- Closes the rear end of a driverless carrier, round both corners.
- Datum: middle of the face at the lower edge, seen from outside; x right, z up.
- Body: 1,250 mm wide, 280 high, 130 mm corner radii. Side covers join 131 mm in from the face; their upper edge is rounded to 25 mm.
- Two pressed caps, 35 high, are welded into the corners' tops.
- M8 fixings at x ±158 and ±424, z 68. On top, M6 at x ±310 and ±440, 55 in from the face, shared with a deck whose edge is 26 in.
- Openings: laser scanner, 160 wide and 95 high from the lower edge; control panel 385 x 72, radius 12, at x 255, z 201; antenna barrel of 22 mm at x -294, z 173.
- Hands touch it often; it gets splashed and bumped.
- 100 a year.

At 100 a year a press tool for a cover this wide isn't worth its price, so it is 1.5 mm DC01 sheet, laser-cut and rolled: both corners first, then the top edge.

A sheet can't be rolled two ways at one spot. The rounded top therefore runs only along the straight 990 mm, and the wall round each corner stops at 245 mm, where the pressed caps are welded in. The returns end 130 mm in, which leaves a 1 mm seam to the side covers.

The top edge has the neighbours' 25 mm radius and runs into a flange that reaches 70 mm in, past the screws at 55 and well under the deck. Its holes are 7.6 mm, to forgive rolling errors; the face has 9 mm holes for M8.

All openings are cut in the flat. Edges that a hand can meet are broken by 0.3 mm, which also helps the paint hold.

The part in CadQuery (millimetres):

```python
"""Rear cover."""

import math

import cadquery as cq

WIDTH, CORNER_R = 1250, 130
SHELL_Z, SHELL_H, EDGE_R = 42, 280, 25
SKIN = 1.5
FLANGE_IN = 70  # the covers' top flange reaches this far in, under the deck
CAP_H = 35  # a corner cap is welded in this far below the top
RECESS_W = 160
RECESS_H = 95
PANEL_X, PANEL_Z, PANEL_W, PANEL_H, PANEL_R = 255, 243, 385, 72, 12
DISPLAY_X = -294
DISPLAY_Z = 215
FACE_SCREW_XS, FACE_SCREW_Z = (-424, -158, 158, 424), 110
END_DECK_XS = (-440, -310, 310, 440)
CONTROL_HOLE = 22.5  # IEC 60947-5-1 panel hole
RAIL_IN = 55
CLEAR = {3: 3.4, 4: 4.5, 5: 5.5, 6: 6.6, 8: 9, 10: 11, 12: 13.5}
EDGE_BREAK = 0.3  # on the cut edges that a hand meets, of plates and covers too large for the tumbler

flat = WIDTH / 2 - CORNER_R  # half the straight width between the round corners
outer = CORNER_R * math.sqrt(0.5)
inner = (CORNER_R - SKIN) * math.sqrt(0.5)

# the upright skin, round both corners
skin = (
    cq.Workplane("XY")
    .moveTo(-WIDTH / 2, CORNER_R)
    .threePointArc((-flat - outer, CORNER_R - outer), (-flat, 0))
    .lineTo(flat, 0)
    .threePointArc((flat + outer, CORNER_R - outer), (WIDTH / 2, CORNER_R))
    .lineTo(WIDTH / 2 - SKIN, CORNER_R)
    .threePointArc((flat + inner, CORNER_R - inner), (flat, SKIN))
    .lineTo(-flat, SKIN)
    .threePointArc((-flat - inner, CORNER_R - inner), (-WIDTH / 2 + SKIN, CORNER_R))
    .close()
    .extrude(SHELL_H - CAP_H)
)

# over the round edge, to the end of the flange
shoulder = (
    cq.Workplane("YZ", origin=(-flat, 0, 0))
    .moveTo(0, SHELL_H - CAP_H)
    .lineTo(0, SHELL_H - EDGE_R)
    .tangentArcPoint((EDGE_R, SHELL_H), relative=False)
    .lineTo(FLANGE_IN, SHELL_H)
    .lineTo(FLANGE_IN, SHELL_H - SKIN)
    .lineTo(EDGE_R, SHELL_H - SKIN)
    .tangentArcPoint((SKIN, SHELL_H - EDGE_R), relative=False)
    .lineTo(SKIN, SHELL_H - CAP_H)
    .close()
    .extrude(2 * flat)
)

# openings through the face
face_plane = cq.Workplane("XZ", origin=(0, 2 * SKIN, -SHELL_Z))
recess = (
    face_plane.center(0, SHELL_Z)
    .rect(RECESS_W, 2 * RECESS_H)
    .extrude(4 * SKIN)
    .edges("|Y")
    .fillet(4)
)
panel = (
    face_plane.center(PANEL_X, PANEL_Z)
    .rect(PANEL_W, PANEL_H)
    .extrude(4 * SKIN)
    .edges("|Y")
    .fillet(PANEL_R)
)
screws = (
    face_plane.pushPoints([(x, FACE_SCREW_Z) for x in FACE_SCREW_XS])
    .circle(CLEAR[8] / 2)
    .extrude(4 * SKIN)
)
antenna = (
    face_plane.pushPoints([(DISPLAY_X, DISPLAY_Z)])
    .circle(CONTROL_HOLE / 2)
    .extrude(4 * SKIN)
)

cover = skin.union(shoulder).cut(recess).cut(panel).cut(screws).cut(antenna)

# the foot, the recess, the panel opening and the two upright ends
cover = (
    cover.faces("<Y")
    .edges()
    .filter(
        lambda e: not e.IsClosed()
        and abs(e.Center().x) < flat - 1
        and e.Center().z < SHELL_H - EDGE_R - 1
    )
    .add(cover.edges("<X or >X"))
    .chamfer(EDGE_BREAK)
)

deck_holes = (
    cq.Workplane("XY", origin=(0, 0, SHELL_H))
    .pushPoints([(x, RAIL_IN) for x in END_DECK_XS])
    .circle((CLEAR[6] + 1) / 2)
    .extrude(-SKIN)
)

result = cover.cut(deck_holes)
```
